- Closes two gear cases and the air duct in the base of a window cleaning robot, and carries its suction fan. 50,000 a year.
- Datum: middle on the glass, z outward. Base face at z 37; the duct's walls end at 35.65.
- Drives about (0, ±73), half a turn apart, each skewed by −2 degrees. Each has a wheel of radius 26.7 up to z 41, on a shaft with a 16 x 5 ball bearing from z 39.8. Its worm lies at z 37, 30.2 to the side, in two 11 mm flanged bearings; thrust 94 N. Beside it, spur gears and a 1.5 mm motor plate reach z 49.8. Behind the plate lies the motor, 27.7 across and 47 long, its axis at z 37, 45.3 to the side.
- Duct: 34 x 104, turned 12 degrees, at 2.6 kPa below the room.
- Fan: intake 25.6 across at the middle. Two rings turn at radii 14.45 to 15.75 and 17.75 to 19.05, down to z 39.8. Its mount has a 65 mm bore at z 39.3 and four ears at radius 39, z 56.5.
- A pressure sensor's tube needs a tapping.
- The main board, its underside at z 49.5, needs a rest at (24, 65), near its plugs. The leads of one motor and of the battery cross the lid at (23, 45) and need a guide.

One moulding does all the closing, so both gear trains and the fan are held by the same part. PC-ABS, 2 mm thick, parted on the sealing face.

The worm bearings lie half in the base and half here, so the lid traps them as it goes down. The shaft's bearing gets a 16.24 mm seat with six small ribs that crush by 0.04; they centre and grip it without a tight bore. It may rise 0.3. Raised roofs cover the gears, ribbed over the wheels, and a tapered slot wedges each motor plate.

Over the duct, two lips 2.2 deep hold a foam gasket in the 1.35 mm gap. Two collars, 1.3 thick, interleave with the fan's rings at 0.35 gaps and slow the air that leaks back.

Two low arcs with crush ribs centre the fan's mount, and four posts carry its ears. Ten screws hold the lid. Of its two locating holes one is a slot, so spacing errors don't bind. A small spigot taps the duct's pressure.

CAD program (build123d, mm):

```python
"""Duct lid. Shuts both gear cases and the duct, and carries the fan"""

import math
from build123d import *

DISC_Y = 73  # each disc axis from the middle
WALL, DRAFT = 2, 1
CROWN_Z = 91
SPLIT_Z = 37  # worm axes, and the face between base and duct lid
BOSS_D = 6.2
PILOT_D = 2.3
CLEAR_D = 3.4
SKEW = -2  # turns each motor clear of the housing's narrow middle
DRIVES = [Rot(0, 0, a) * Pos(0, DISC_Y) * Rot(0, 0, SKEW) for a in (0, 180)]
WORM_X = 30.2
MOTOR_X = 45.3
POCKET_R, TROUGH_W, TROUGH_HALF, SEAT_WALL, POCKET_TOP_Z, ROOF_RIBS = 27.4, 14.4, 15.65, 3.35, 44, 6
CHAMBER_X0, CHAMBER_X1, CHAMBER_TOP_Z, CHAMBER_ROOF = 17, 52.5, 50, 1.5  # room of the spur gears
PLATE_T = 1.5
PLATE_LAP = 1.5
PLATE_LIP_X = 30.5
WORM_BEARING = (5, 11, 5, 12.5, 1)
UPPER_BEARING = (8, 16, 5)
UPPER_BEARING_Z = 39.8
END_PLAY = 0.3
SEAT_PLAY = 0.24
UPPER_BOSS_Z = 47
CRUSH_RIBS, CRUSH_R, CRUSH = 6, 0.6, 0.04  # ribs in the moulded seats centre and grip the outer rings
MOTOR_Y = -29
MOTOR_D = 27.7
MOTOR_L = 47
LID_PINS = [(DRIVES[0] * Pos(0, 33.5)).position, (DRIVES[1] * Pos(13, 31)).position]  # one way round only
LID_PIN_D = 3
DUCT_SKEW = 12
DUCT_HALF_W = 17
DUCT_HALF_L = 52
DUCT_END_R = 31.3
GASKET_W = 3
GASKET_PLAY = 0.2
LIP_T = 1
LIP_H = 2.2
POCKET_SCREWS, DUCT_SCREWS = [(45, 10), (45, -11.5), (-24.5, 24.5)], [(24.5, 3), (-24.5, 43)]  # in the frames of drive and duct
LID_SCREWS = [*[(place * Pos(at)).position for place in DRIVES for at in POCKET_SCREWS], *[(Rot(0, 0, DUCT_SKEW + a) * Pos(at)).position for a in (0, 180) for at in DUCT_SCREWS]]
LID_TOP_Z = SPLIT_Z + WALL
FORK, FORK_GAP, FORK_Z = (23, 45), 6, 58  # two pegs on the lid guide the motor and battery leads
EYE_D, EYE_COLLAR_Z = 25.6, 42.4
MAZE_T = 1.3
MAZE_GAP = 0.35
MOUNT_R = 32.5
MOUNT_T = 1.8
MOUNT_TOP_Z = 58.5
FAN_POSTS = [(39 * math.cos(math.radians(a)), 39 * math.sin(math.radians(a))) for a in (80, 140, 260, 320)]
BARB, BARB_D, BARB_Z = (-19, 42), 3, 48  # pressure tapping
BOARD_Z = 49.5
BOARD_Y0 = 62


def tan(degrees):
    return math.tan(math.radians(degrees))


def drafted(sketch, z0, z1, angle=DRAFT):
    """The sketch at z0, narrowing by the draft angle toward z1."""
    solid = Solid.extrude_taper(sketch.face(), (0, 0, abs(z1 - z0)), angle)
    return Pos(0, 0, z0) * (solid if solid.center().Z * (z1 - z0) > 0 else solid.mirror(Plane.XY))


def peg(d, root, tip, angle=DRAFT):
    """A boss or core pin, d across at its tip, that thickens toward its root."""
    length = abs(tip - root)
    place = Plane((0, 0, root), x_dir=(1, 0, 0), z_dir=(0, 0, math.copysign(1, tip - root)))
    return Solid.make_cone(d / 2 + length * tan(angle), d / 2, length, place)


def rod(d, z0, z1):
    return Solid.make_cylinder(d / 2, abs(z1 - z0), Plane.XY.offset(min(z0, z1)))


def pilot(d, mouth, floor):
    """A drafted hole for a thread-forming screw, d across where the screw grips."""
    return peg(d - 2 * (abs(floor - mouth) - 1.5 * d) * tan(0.55), mouth, floor, 0.55)


def turned(*points):
    """A solid of revolution about z through (radius, height) points."""
    with BuildPart() as part:
        with BuildSketch(Plane.XZ):
            with BuildLine():
                Polyline(*points, close=True)
            make_face()
        revolve(axis=Axis.Z)
    return part.part


def between(x0, x1, y0, y1, grow=0, corner=0):
    """A rectangle between these lines, grown by so much."""
    with BuildSketch() as outline:
        with Locations(((x0 + x1) / 2, (y0 + y1) / 2)):
            Rectangle(x1 - x0 + 2 * grow, y1 - y0 + 2 * grow)
        if corner:
            fillet(outline.vertices(), corner)
    return outline.sketch


def pocket_plan(grow=0, wall=0):
    """Room for one wheel and its worm, in the drive's frame; with a wall, its outside."""
    half = TROUGH_HALF + (SEAT_WALL if wall else 0)
    with BuildSketch() as pocket:
        Circle(POCKET_R + wall + grow)
        add(between(WORM_X / 3, WORM_X + TROUGH_W / 2 + wall, -half, half, grow, 0.8 + wall))
    return pocket.sketch


def chamber_plan(grow=0, wall=0):
    """Room for the spur gears, from the worm's near bearing into the motor's plate; with a wall, its outside."""
    front = -TROUGH_HALF - SEAT_WALL
    if wall:
        return between(CHAMBER_X0 - PLATE_LAP - wall, CHAMBER_X1 + PLATE_LAP + wall, MOTOR_Y - wall, front + wall, grow, wall)
    return between(CHAMBER_X0, CHAMBER_X1, MOTOR_Y + PLATE_T / 2, front, grow, 0.5)


def plate_slot(end):
    """A tapered slot from the split, which grips the motor's plate at this height."""
    grow = abs(end - SPLIT_Z) * tan(0.6) - 0.02
    return drafted(between(CHAMBER_X0 - PLATE_LAP, CHAMBER_X1 + PLATE_LAP, MOTOR_Y, MOTOR_Y + PLATE_T, grow), SPLIT_Z, end, 0.6)


def duct_plan(grow):
    """The duct from the inlet over one disc, under the fan, to the inlet over the other."""
    with BuildSketch() as duct:
        Rectangle(2 * (DUCT_HALF_W + grow), 2 * (DUCT_HALF_L + grow), rotation=DUCT_SKEW)
        with Locations((0, DISC_Y), (0, -DISC_Y)):
            Circle(DUCT_END_R - grow, mode=Mode.SUBTRACT)
        fillet(duct.vertices(), 2.5 + grow)
    return duct.sketch


def gasket_plan(play=0):
    """A band over the middle of the duct's wall."""
    with BuildSketch() as gasket:
        add(duct_plan((WALL + GASKET_W) / 2 + play))
        add(duct_plan((WALL - GASKET_W) / 2 - play), mode=Mode.SUBTRACT)
    return gasket.sketch


def lying(d, x, y0, y1):
    """A cylinder on the axis of the worm or the motor, in the drive's frame."""
    return Solid.make_cylinder(d / 2, y1 - y0, Plane((x, y0, SPLIT_Z), z_dir=(0, 1, 0)))


def worm_seats():
    """The far and the near seat of the worm's bearings, half in the base and half in the lid."""
    middle = TROUGH_HALF + SEAT_WALL / 2
    return [lying(WORM_BEARING[1], WORM_X, s * middle - SEAT_WALL, s * middle + SEAT_WALL) for s in (1, -1)]


def rib(x0, y0, x1, y1, z0, z1, thick=1.4, angle=0.6):
    """A drafted rib between two places in plan, rooted at z0."""
    with BuildSketch() as root:
        with Locations(((x0 + x1) / 2, (y0 + y1) / 2)):
            Rectangle(math.hypot(x1 - x0, y1 - y0), thick + 2 * abs(z1 - z0) * tan(angle), rotation=math.degrees(math.atan2(y1 - y0, x1 - x0)))
    return drafted(root.sketch, z0, z1, angle)


def crush_ribs(r, floor, mouth):
    """Half-round ribs with a lead-in, on a circle of this radius."""
    lead_in = mouth + math.copysign(1, floor - mouth)
    with BuildPart() as ribs:
        with PolarLocations(r, CRUSH_RIBS):
            add(turned((0, floor), (CRUSH_R, floor), (CRUSH_R - 0.02, lead_in), (CRUSH_R / 3, mouth), (0, mouth)))
    return ribs.part


def maze_ring(k, root, tip):
    """Ring k of the labyrinth round the fan's eye, counted from the inside"""
    r0, taper = EYE_D / 2 + k * (MAZE_T + MAZE_GAP), abs(tip - root) * tan(0.6) / 2
    return turned((r0 - taper, root), (r0 + MAZE_T + taper, root), (r0 + MAZE_T - taper, tip), (r0 + taper, tip))


def gear_roof():
    """The lid's half of one gear case, with the ribbed seat of the upper bearing"""
    seat, stop = (UPPER_BEARING[1] + SEAT_PLAY) / 2, UPPER_BEARING_Z + UPPER_BEARING[2] + END_PLAY
    with BuildPart() as boss:
        add([peg(UPPER_BEARING[1] + 2 * WALL, POCKET_TOP_Z + 1, end) for end in (UPPER_BEARING_Z, UPPER_BOSS_Z)])
        with PolarLocations(0, ROOF_RIBS, 180 / ROOF_RIBS):
            add(rib(seat + 1, 0, POCKET_R + 0.5, 0, POCKET_TOP_Z + 1, POCKET_TOP_Z - 2.2))
    with BuildPart() as roof:
        add(drafted(pocket_plan(0, WALL), SPLIT_Z, POCKET_TOP_Z + WALL, 0.6))
        add(drafted(chamber_plan(0, WALL), SPLIT_Z, CHAMBER_TOP_Z + CHAMBER_ROOF, 0.6))
        add([drafted(pocket_plan(), SPLIT_Z, POCKET_TOP_Z, 0.6), drafted(chamber_plan(), SPLIT_Z, CHAMBER_TOP_Z, 0.6), plate_slot(CHAMBER_TOP_Z), *worm_seats()], mode=Mode.SUBTRACT)
        add(drafted(between(PLATE_LIP_X, 2 * MOTOR_X, MOTOR_Y - MOTOR_L, MOTOR_Y, 0.25), CHAMBER_TOP_Z + CHAMBER_ROOF, SPLIT_Z, 0.6), mode=Mode.SUBTRACT)  # room for the can
        add(boss.part)
        add(turned((0, UPPER_BEARING_Z), (seat + 0.5, UPPER_BEARING_Z), (seat + 0.03, UPPER_BEARING_Z + 0.7), (seat - 0.015, stop), (seat - 1.2, stop), (seat - 1.2, stop + 0.4), (0, stop + 0.4)), mode=Mode.SUBTRACT)
        add(crush_ribs(UPPER_BEARING[1] / 2 + CRUSH_R - CRUSH, stop, UPPER_BEARING_Z + 0.7))
    return roof.part


beside_motors = 2 * (MOTOR_X + DISC_Y * math.sin(math.radians(SKEW)) - MOTOR_D / 2 - 0.7)
with BuildPart() as register:  # its ribs centre the fan's mount
    add(turned((MOUNT_R - 1.5, LID_TOP_Z), (MOUNT_R - 0.25, LID_TOP_Z), (MOUNT_R - 0.25, LID_TOP_Z + 2.4), (MOUNT_R - 1.5, LID_TOP_Z + 2.4)))
    add(crush_ribs(MOUNT_R + 0.12 - CRUSH_R, LID_TOP_Z, LID_TOP_Z + 2.4))
    Box(MOUNT_R * 1.5, 4 * MOUNT_R, 2 * CROWN_Z, mode=Mode.INTERSECT)
with BuildPart() as lid:
    with BuildSketch(Plane.XY.offset(SPLIT_Z)):
        Circle(MOUNT_R + MOUNT_T)
        Rectangle(beside_motors, 4 * MOUNT_R, rotation=SKEW, mode=Mode.INTERSECT)
        for x, y in FAN_POSTS:
            SlotCenterPoint((x * 0.8, y * 0.8), (x, y), BOSS_D + 2)
        add(duct_plan((WALL + GASKET_W) / 2 + GASKET_PLAY + LIP_T))
        for at in (*LID_SCREWS, *LID_PINS):  # an ear for each, toward the nearest disc axis or the duct
            home = min((Vector(0, y) for y in (DISC_Y, -DISC_Y, at.Y if abs(at.Y) < DUCT_HALF_L else 0)), key=lambda p: (p - at).length)
            SlotCenterPoint(at + (home - at).normalized() * 4, at, BOSS_D + 1.4)
        with Locations(*DRIVES):
            add(between(CHAMBER_X0 - 9, CHAMBER_X0 - 2.5, MOTOR_Y - 3, MOTOR_Y + 4))  # web between duct and gear case
            add(pocket_plan(WALL / 2), mode=Mode.SUBTRACT)
            add(chamber_plan(WALL / 2), mode=Mode.SUBTRACT)
    extrude(amount=WALL)
    with Locations(*DRIVES):
        add(gear_roof())
    with BuildSketch(Plane.XY.offset(SPLIT_Z)):
        add(gasket_plan(GASKET_PLAY + LIP_T))
        add(gasket_plan(GASKET_PLAY), mode=Mode.SUBTRACT)
    extrude(amount=LIP_H, dir=(0, 0, -1))
    with Locations(*LID_SCREWS):
        add(rod(CLEAR_D, SPLIT_Z, LID_TOP_Z), mode=Mode.SUBTRACT)
    add(Pos(LID_PINS[0]) * rod(LID_PIN_D + 0.1, SPLIT_Z, LID_TOP_Z), mode=Mode.SUBTRACT)
    with BuildSketch(Plane.XY.offset(SPLIT_Z)):
        with Locations(LID_PINS[1]):
            SlotCenterToCenter(0.8, LID_PIN_D + 0.1, rotation=90)
    extrude(amount=WALL, mode=Mode.SUBTRACT)
    # inlet with its collars, register and posts of the fan
    add([maze_ring(0, SPLIT_Z + 1, EYE_COLLAR_Z), maze_ring(2, SPLIT_Z + 1, EYE_COLLAR_Z), register.part])
    add(turned((0, SPLIT_Z), (EYE_D / 2 + 1.3, SPLIT_Z), (EYE_D / 2 + 0.1, SPLIT_Z + 1.5), (EYE_D / 2 + 0.05, EYE_COLLAR_Z), (0, EYE_COLLAR_Z)), mode=Mode.SUBTRACT)
    with Locations(*FAN_POSTS):
        add(peg(BOSS_D, SPLIT_Z + 1, MOUNT_TOP_Z - WALL, 0.6))
        add(pilot(PILOT_D, MOUNT_TOP_Z - WALL, LID_TOP_Z + 0.5), mode=Mode.SUBTRACT)
    with Locations(BARB):
        add(peg(BARB_D + 0.4, SPLIT_Z + 1, BARB_Z - 5, 3))
        add(peg(BARB_D + 0.1, BARB_Z - 5, BARB_Z))
        add(peg(1.1, SPLIT_Z, BARB_Z, 0.6), mode=Mode.SUBTRACT)
    add(Pos(24, BOARD_Y0 + 3) * peg(2.6, POCKET_TOP_Z + 1, BOARD_Z))  # rest under the plug edge of the main board
    with Locations(FORK):
        with GridLocations(FORK_GAP + 2, 0, 2, 1):
            add(peg(1.8, CHAMBER_TOP_Z + 1, FORK_Z))

result = lid.part
```
